Behind this door lie a robot's air filter, drain tap, hose and plug panels. It closes an opening in the back of a white formed shell, 4 mm thick, and must continue its surface. Datum: robot axis and floor; y to the back.

The opening runs from 290 to 520 mm high, with 50 mm corners, and round the back from y = 37 on one side to y = 37 on the other. Its side edges are cut at 40 degrees to the cross axis, opening backward. The shell's outer face is 210 mm from the axis at the bottom, 192 at 410 mm and 188 at the top. Low down it is not round: 45 degrees either side of the back it stands 15 mm further out at the bottom and 4 mm at 410 mm. From 480 mm up it is round.

Lugs with M4 inserts sit behind the edge at 507 mm high, 45 degrees either side of the back, and at 303 mm in the middle. Electronics below give off warm air. A filler, 70 mm across with its seal, sits above the middle and may drip. Staff wipe the door and push a dead robot here. 300 a year.

The door has to match a formed shell in colour, curve and gloss, so I form it from the same 4 mm white ABS over the shape of the shell's back, then trim it on the router.

It wraps nearly half the body, so a hand can reach forward to the plug panels at the sides as well as to the tap at the back. The side edges follow the opening's 40 degree cut, so the door pulls straight back without catching. A 1 mm gap all round makes it 228 mm high with 49 mm corners.

Three 4.5 mm holes meet the lugs, and a push from outside bears on those lugs.

Warm air leaves through twelve slots, 8 × 32 mm, about 2,900 mm² together. They stand in two banks, 54 mm either side of the middle. The nearest slot begins 38 mm out, beyond the filler's 35 mm, so drips run down between the banks. First, though, they meet the 1 mm gap along the door's top; left open, it would let some creep in and run down inside toward the electronics. The rest meet the same gap along its bottom, where the shell stands further out with each millimetre down, and its bare edge would catch them. So strips of closed-cell EPDM foam, 4 mm wide and 2 mm thick, are glued along the door's top and bottom edges. Squeezed to half their thickness, they fill both gaps, and the drips run on over them.

Each bank has two rows of three slots, with a 6 mm bridge between the rows. Undivided slots of 70 mm would leave 3,300 mm² open, but the bars between them, 4 × 4 mm, would be 62 mm long. About 55 N on the middle of one would bring it to 40 MPa, where ABS yields; one hand can push with over 100 N. With the bridge a bar is 24 mm long and bears about 140 N.

CAD program (CadQuery, mm):

```python
"""Service door. The bell is the white shell whose opening it closes."""

import math
import cadquery as cq


def sin(angle):
    return math.sin(math.radians(angle))


def cos(angle):
    return math.cos(math.radians(angle))


WALL = 4
PLAN_ARC = 15  # half the angle of a side's arc
BODY_ARC = ((189, 480), (183.8, 660), (173.5, 900))  # radius and height of the round body
FLARE = ((208, 239, 20), (222, 238, 20), (234, 235, 19.7), (250, 227, 19), (275, 215, 17), (300, 207, 14.5), (330, 200.5, 11.5), (370, 195, 7.8), (410, 192, 4.3), (450, 190.2, 1.5))  # height, half width, bulge
ROUND_ROWS = range(480, 751, 30)  # heights at which the bell is round
DOOR_Y, DOOR_Z0, DOOR_Z1, DOOR_R, DOOR_GAP, DOOR_BEVEL = 37, 290, 520, 50, 1, 40  # along top and bottom, glued foam strips (not drawn) fill the gap
VENT_W, VENT_PITCH = 8, 12
DOOR_VENTS = (430, 32, 3)  # height of a bank's middle, length of a slot, number in a row
DOOR_VENT_X = 54
DOOR_VENT_BRIDGE = 6  # between a bank's two rows, so that the bars bear a push
LUG_ANGLE = 45
DOOR_SCREW_EDGE = 13
FAR = 600  # beyond every shell
CLEAR = {3: 3.4, 4: 4.5, 5: 5.5, 6: 6.6}  # clearance holes
DOOR_PLANE = cq.Plane((BODY_ARC[0][0] - WALL, DOOR_Y, (DOOR_Z0 + DOOR_Z1) / 2), (-sin(DOOR_BEVEL), cos(DOOR_BEVEL), 0), (cos(DOOR_BEVEL), sin(DOOR_BEVEL), 0))


def plan_radii(half, bulge):
    """Radius of a side and of a corner of the bell's outline."""
    step = bulge / ((math.sqrt(2) - 1) * sin(PLAN_ARC) + cos(PLAN_ARC) - 1)
    corner = half - step * (1 + sin(PLAN_ARC) - cos(PLAN_ARC))
    return corner + step, corner


def plan(half, bulge, z):
    """The bell's outline of eight tangent arcs; without bulge it is a circle."""
    side, tip = plan_radii(half, bulge)[0], (half + bulge) * cos(45)
    x, y = half - side * (1 - cos(PLAN_ARC)), side * sin(PLAN_ARC)
    arcs = (((half, 0), (x, y)), ((tip, tip), (y, x)))
    outline = cq.Workplane("XY", origin=(0, 0, z)).moveTo(x, -y)
    for c, s in ((1, 0), (0, 1), (-1, 0), (0, -1)):  # quarter turns
        for arc in arcs:
            outline = outline.threePointArc(*((c * px - s * py, s * px + c * py) for px, py in arc))
    return outline.close().val()


def body_radius(z):
    return sum(r * math.prod((z - other) / (height - other) for _, other in BODY_ARC if other != height) for r, height in BODY_ARC)


def body_spot(angle, z):
    """The plane on the round body at an angle from +x, its normal pointing out."""
    r = body_radius(z)
    return cq.Plane(
        (r * cos(angle), r * sin(angle), z),
        (-sin(angle), cos(angle), 0),
        (cos(angle), sin(angle), body_radius(z - 0.5) - body_radius(z + 0.5)),
    )


def bell_rows(wall):
    """The bell's sections, set in by wall square to its surface."""
    rows = [*FLARE, *((z, body_radius(z), 0) for z in ROUND_ROWS)]
    out = []
    for k, (z, half, bulge) in enumerate(rows):
        a, b = rows[max(k - 1, 0)], rows[min(k + 1, len(rows) - 1)]
        side, corner = (b[1] - a[1]) / (b[0] - a[0]), (b[1] + b[2] - a[1] - a[2]) / (b[0] - a[0])
        lean = math.atan(side)
        out.append((z + wall * math.sin(lean), half - wall * math.cos(lean), bulge and bulge + wall * (math.cos(lean) - math.hypot(1, corner) + corner * math.sin(lean))))
    return out


def bell_body(wall):
    return cq.Solid.makeLoft([plan(half, bulge, z) for z, half, bulge in bell_rows(wall)])


def bell_spot(bell, z, side):
    """The plane on the bell's centre line at the front (side -1) or the back (1), its normal pointing out."""
    ray = cq.Edge.makeLine(cq.Vector(0, 0, z), cq.Vector(0, side * FAR, z))
    point = max((v.Center() for v in ray.intersect(bell).Vertices()), key=lambda p: p.y * side)
    face = bell.facesIntersectedByLine((0, 0, z), (0, side, 0), direction="AlongAxis")[0]
    normal = face.normalAt(point)
    return cq.Plane(point, (-side, 0, 0), normal * math.copysign(1, normal.y * side))


def door_outline(grow=0):
    """The service door's left half, on the plane square to which its edge is cut."""
    return (
        cq.Sketch()
        .rect(FAR + 2 * grow, DOOR_Z1 - DOOR_Z0 + 2 * grow)
        .vertices()
        .fillet(max(DOOR_R + grow, 2))
    )


def door_room(grow=0):
    left = cq.Workplane("XY").box(2 * FAR, 4 * FAR, 4 * FAR, centered=(False, True, True))
    return (
        cq.Workplane(DOOR_PLANE)
        .center(FAR / 2, 0)
        .placeSketch(door_outline(grow))
        .extrude(FAR, both=True)
        .intersect(left)
        .mirror("YZ", union=True)
    )


def door_vents():  # they let the electronics' warm air out
    height, length, count = DOOR_VENTS
    rise = (length + DOOR_VENT_BRIDGE) / 2
    spots = [
        (shift + (k - (count - 1) / 2) * VENT_PITCH, y)
        for shift in (DOOR_VENT_X, -DOOR_VENT_X)
        for y in (rise, -rise)
        for k in range(count)
    ]
    return (
        cq.Workplane("XZ", origin=(0, BODY_ARC[0][0], height))
        .pushPoints(spots)
        .slot2D(length, VENT_W, 90)
        .extrude(30, both=True)
    )


bell = bell_body(0)
DOOR_SEATS = [*(body_spot(90 + turn, DOOR_Z1 - DOOR_SCREW_EDGE) for turn in (LUG_ANGLE, -LUG_ANGLE)), bell_spot(bell, DOOR_Z0 + DOOR_SCREW_EDGE, 1)]

door = (
    door_room(-DOOR_GAP)
    .intersect(cq.Workplane(obj=bell))
    .cut(cq.Workplane(obj=bell_body(WALL)))
    .cut(door_vents())
)
for seat in DOOR_SEATS:
    door = door.cut(cq.Workplane(seat).circle(CLEAR[4] / 2).extrude(2 * WALL, both=True))

result = door
```
